A panel closes each side of a disinfection robot's tower and frames the light from its UV-C lamps. Heights are above the floor; x runs outward from the tower's axis, y along the panel; mm.

- Behind it: a reflector flange with its face at x 122.5. M4 threads at y ±108, heights 609, 841 and 1,073. Cap screw heads, 7 across and 4 high, at y ±108, heights 721 and 961.
- The reflector's mouth is 176 wide; the lamps are lit from 649 to 1,030.
- Front and rear shells: inside radius 175, edges at x 126. At the foot they curve outward at R 45 from height 573 to a ledge at 528.
- A crown, inner face at x 124, covers everything above 1,065.
- A removable grille needs M4 threads at y ±70, heights 606 and 1,055.
- One technician must hang the panel alone.
- 600 a year.

UV-C falls on the rim of the window and would embrittle plastic there, so the panel is aluminium. 5052-H32 takes the rolled foot; 1.5 mm fills the gap between flange and crown exactly. It is laser-cut, rolled at the foot and powder-coated black.

The foot's R 47 runs concentric with the shells' R 45, so the panel stays 2 mm inside their edges all the way down. It is 242 mm wide and passes between the shells. Its top, at 1,088 mm, tucks 23 mm under the crown.

Four 7.6 mm holes slip over the cap screw heads. The panel hangs there by itself while the screws go in through 6 mm holes.

The window is 164 × 431 mm with R 15 corners, from 615 to 1,046 mm, so it clears the lit length at both ends. Four 5.4 mm holes take clinch nuts for the grille, as 1.5 mm is too thin to tap.

The part in CadQuery (millimetres):

```python
"""Side panel; z = 0 is 444 above the floor."""

import cadquery as cq

panel_hole = 6
tower_z0 = 444
tower_r = 180
tower_wall = 5
arch_r, arch_z = 126, 1109
shoulder_z, shoulder_r = 528, 45
band_t, band_gap = 1.5, 0.6  # black side panels and crown
crown_r = 125.5
panel_x = crown_r - band_t
panel_w, panel_z1 = 242, 1088  # it passes between the shells' edges
lamp_window_w, lamp_window_r, lamp_window_z0, lamp_window_z1 = 164, 15, 615, 1046

waist_z = 597
rail_l = 488
rail_z = waist_z + rail_l / 2  # height of the middle pair of panel screws
panel_screw_y, panel_screw_pitch, shell_screw_pitch = 108, 232, 240
hanger_hole = 7.6
guard_lap = 17
guard_z = (lamp_window_z0 + lamp_window_z1) / 2
clinch = {3: (4.2, 6.3, 1.5), 4: (5.4, 7.9, 2), 5: (6.4, 8.7, 2)}  # self-clinching nuts: shank, body, height

face_on = cq.Plane.named("XZ", origin=(0, 0, -tower_z0))  # sketches on it take heights above the floor
side_on = cq.Plane.named("YZ", origin=(0, 0, -tower_z0))


def holes(d, z, dy, dz, ny, nz):
    """Cutters for a grid of round holes centred at a height above the floor."""
    return cq.Workplane(side_on).center(0, z).rarray(dy, dz, ny, nz).circle(d / 2).extrude(arch_r)


ledge, r = shoulder_z - (arch_r - panel_x), shoulder_r + arch_r - panel_x

# The space outside the panel, trimmed to the inside of the drum
drum = cq.Workplane("XY").circle(tower_r - tower_wall - band_gap).extrude(arch_z)
space = (
    cq.Workplane(face_on)
    .moveTo(panel_x, panel_z1)
    .lineTo(panel_x, ledge + r)
    .radiusArc((panel_x + r, ledge), -r)
    .lineTo(tower_r, ledge)
    .lineTo(tower_r, panel_z1)
    .close()
    .extrude(tower_r, both=True)
    .intersect(drum)
)

# A black sheet on its faces; the sheet's edges are square to it
wall = space.faces("<X").val().thicken(band_t)
bend = space.faces("%CYLINDER").faces("<Z").val().thicken(band_t)
foot = space.faces("<Z").val().thicken(band_t)

window = (
    cq.Workplane(side_on)
    .center(0, guard_z)
    .rect(lamp_window_w, lamp_window_z1 - lamp_window_z0)
    .extrude(arch_r)
    .edges("|X")
    .fillet(lamp_window_r)
)

result = (
    cq.Workplane(obj=wall)
    .union(bend)
    .union(foot)
    .intersect(cq.Workplane("XY").box(2 * tower_r, panel_w, 2 * arch_z))
    .cut(window)
    .cut(holes(panel_hole, rail_z, 2 * panel_screw_y, panel_screw_pitch, 2, 3))
    .cut(holes(hanger_hole, rail_z, 2 * panel_screw_y, shell_screw_pitch, 2, 2))
    .cut(holes(clinch[4][0], guard_z, 140, lamp_window_z1 - lamp_window_z0 + guard_lap + 1, 2, 2))
)
```
